A tractor's handlebar turns ±90° on this shaft, by hand. Heights are from the underside of the lower of two 6005 bearings (25 × 47 × 12 mm); the upper one ends at 85 mm. A 30 mm shaft seal runs from 97 to 104 mm. The handlebar's neck stands on a 6 mm plate with a 25.4 mm hole, its underside at 107 mm. Below the bearings, three parts with 25 mm bores hang on the shaft: a stop arm from −25 to −5 mm with an 8 × 7 × 20 mm key, a friction collar to −43 mm and a sensor hub to −75 mm. Two cables, 4 and 6 mm thick, run through the middle in grommets made for a 14 mm hole. A person hauling on a grip puts 66 N m of bending on the upper bearing and 58 N m of twist on the arm. Sixty a year.

Cables through the middle and standard bearings outside fix a 25 mm shaft with a 14 mm bore. At its thinnest between the bearings, 24.4 mm, the modulus is 1,270 mm³, so 66 N m of bending with 58 N m of twist gives about 65 MPa. S355 thick-walled tube carries that easily and welds well to the neck's plate.

Both bearing seats are turned to 24.98 mm so the inner rings slide on by hand, and the shaft is relieved between them. A 30 mm collar from 85 to 107 mm rests on the upper ring, gives the seal its running surface and supports the neck's plate. A 25 mm spigot above it centres the plate for welding.

Under the lower bearing a 23.9 mm groove takes a circlip, so the shaft cannot lift out. The tail is 24.95 mm. Its keyseat is 4 mm deep and leaves only 1.5 mm over the bore, the thinnest place in the shaft; the twist gives 58,000 / (2 × 282 × 1.5) = 69 MPa of shear there. Seats, relief and groove are cut in one chucking.

The part in FreeCAD (millimetres):

```python
"""Tiller shaft. z = 0 is the lower bearing's underside. Both inner rings slide on, and it is relieved between them."""

import FreeCAD as App
import Part
from FreeCAD import Vector

Z = Vector(0, 0, 1)
WALL = 6
LEAD_IN = 0.5
CAP_Z = 1020
NECK_Z = 1024
TILLER_BEARING = (25, 47, 12)
TUBE_L = 105
TUBE_PROUD = 2
TUBE_RECESS = 20
SHAFT_COLLAR_D, SHAFT_BORE, SHAFT_TAIL = 30, 14, 77
SHAFT_PLAY = 0.02
SHAFT_RELIEF_D = 24.4
CIRCLIP_GROOVE_D, CIRCLIP_GROOVE_W = 23.9, 1.3  # DIN 471
ARM_T = 20
TUBE_Z = CAP_Z + TUBE_PROUD - TUBE_L
ARM_Z = TUBE_Z - 5 - ARM_T
KEY_L = 20
ARM_KEY = (8, 7)
ARM_KEY_SEAT = 4


def turned(profile):
    """Revolves a half section of (radius, height) corners; a third number breaks that corner by so much."""
    points = []
    for before, here, after in zip(profile[-1:] + profile[:-1], profile, profile[1:] + profile[:1]):
        corner = Vector(here[0], 0, here[1])
        if len(here) > 2:
            for p in (before, after):
                points.append(corner + (Vector(p[0], 0, p[1]) - corner).normalize() * here[2])
        else:
            points.append(corner)
    face = Part.Face(Part.makePolygon(points + points[:1]))
    return face.revolve(Vector(0, 0, 0), Z, 360)


def arm_key_place(foot):
    return App.Placement(Vector(TILLER_BEARING[0] / 2 - ARM_KEY_SEAT, 0, foot + ARM_T / 2),
                         App.Rotation(Vector(0, 1, 0), 90))


def make_key(width, height):
    x, y = (KEY_L - width) / 2, width / 2
    outline = Part.Wire([
        Part.LineSegment(Vector(-x, -y, 0), Vector(x, -y, 0)).toShape(),
        Part.Arc(Vector(x, -y, 0), Vector(x + y, 0, 0), Vector(x, y, 0)).toShape(),
        Part.LineSegment(Vector(x, y, 0), Vector(-x, y, 0)).toShape(),
        Part.Arc(Vector(-x, y, 0), Vector(-x - y, 0, 0), Vector(-x, -y, 0)).toShape(),
    ])
    return Part.Face(outline).extrude(Z * height)


bore, _, width = TILLER_BEARING
r, relief, groove, collar, foot = (bore - SHAFT_PLAY) / 2, SHAFT_RELIEF_D / 2, CIRCLIP_GROOVE_D / 2, TUBE_L - TUBE_RECESS, NECK_Z - TUBE_Z
tail = bore / 2 - 0.025
shaft = turned([(SHAFT_BORE / 2, -SHAFT_TAIL), (tail, -SHAFT_TAIL, LEAD_IN), (tail, -CIRCLIP_GROOVE_W), (groove, -CIRCLIP_GROOVE_W), (groove, 0), (r, 0),
                (r, width + 1), (relief, width + 3), (relief, collar - width - 3), (r, collar - width - 1), (r, collar),
                (SHAFT_COLLAR_D / 2, collar, 1), (SHAFT_COLLAR_D / 2, foot), (bore / 2, foot), (bore / 2, foot + WALL + 3, LEAD_IN), (SHAFT_BORE / 2, foot + WALL + 3)])
key = make_key(*ARM_KEY).transformed(arm_key_place(ARM_Z - TUBE_Z).toMatrix())
shaft = shaft.cut(key)

result = shaft
Part.show(result)
```
